An M6 bolt clamps a drone's wing to its pod through a nylon rib. Nylon creeps, so the bolt would soon be loose without a hard path for its clamping force.
- The bolt's head, 10 mm across, seats 32 mm above the wing's underside.
- At the underside the path ends on a metal nut, flush with the pod's seat.
- The lower skin has a 10.5 mm hole for whatever comes through.
- Clamping force: about 6 kN.
- In a gust the rib pulls up on this joint with about 400 N, which must reach the bolt's head.
- The piece is glued into the rib from above, before the upper skin goes on.
- Two per aircraft, 120 a year.

The part is a column between the bolt's head and the nut, so it is a turned tube exactly as long as that gap: 32 mm. The bore is 6.6 mm for the M6 bolt and the body is 10 mm, which passes the skin's hole.

The smallest section is at the lower end, where a 0.3 mm chamfer leaves a ring of 9.4 by 6.6 mm, or 35 mm². There 6 kN gives 170 MPa, below the 275 MPa yield of 6061-T6.

The rib's upward pull needs a shoulder, because glue alone shouldn't hold the wing on. A flange 14 mm across and 1.5 mm thick sits at the top, over the nylon. It offers about 70 mm², so 400 N presses on the nylon with 6 MPa. The chamfered end goes in first, which suits fitting from above. Bar stock, one chucking and parting off make the whole piece.

The part in CadQuery (millimetres):

```python
"""Front wing sleeve. z = 0 is the seat of the bolt's head; the wing's underside is at z = -32."""

import cadquery as cq

CLEAR = {2: 2.4, 3: 3.4, 4: 4.5, 5: 5.5, 6: 6.6}
WING_BOLTS = ((78, 32, 45), (200, 22, 35))
SLEEVES = {6: (10, 14), 5: (8, 12)}
SLEEVE_FLANGE_T = 1.5


d = 6
length = WING_BOLTS[0][1]

bore, body, flange = (size / 2 for size in (CLEAR[d], *SLEEVES[d]))

result = (
    cq.Workplane("XZ")
    .polyline([
        (bore, 0),
        (flange, 0),
        (flange, -SLEEVE_FLANGE_T),
        (body, -SLEEVE_FLANGE_T),
        (body, 0.3 - length),
        (body - 0.3, -length),
        (bore, -length),
    ])
    .close()
    .revolve(360, (0, 0, 0), (0, 1, 0))
)
```
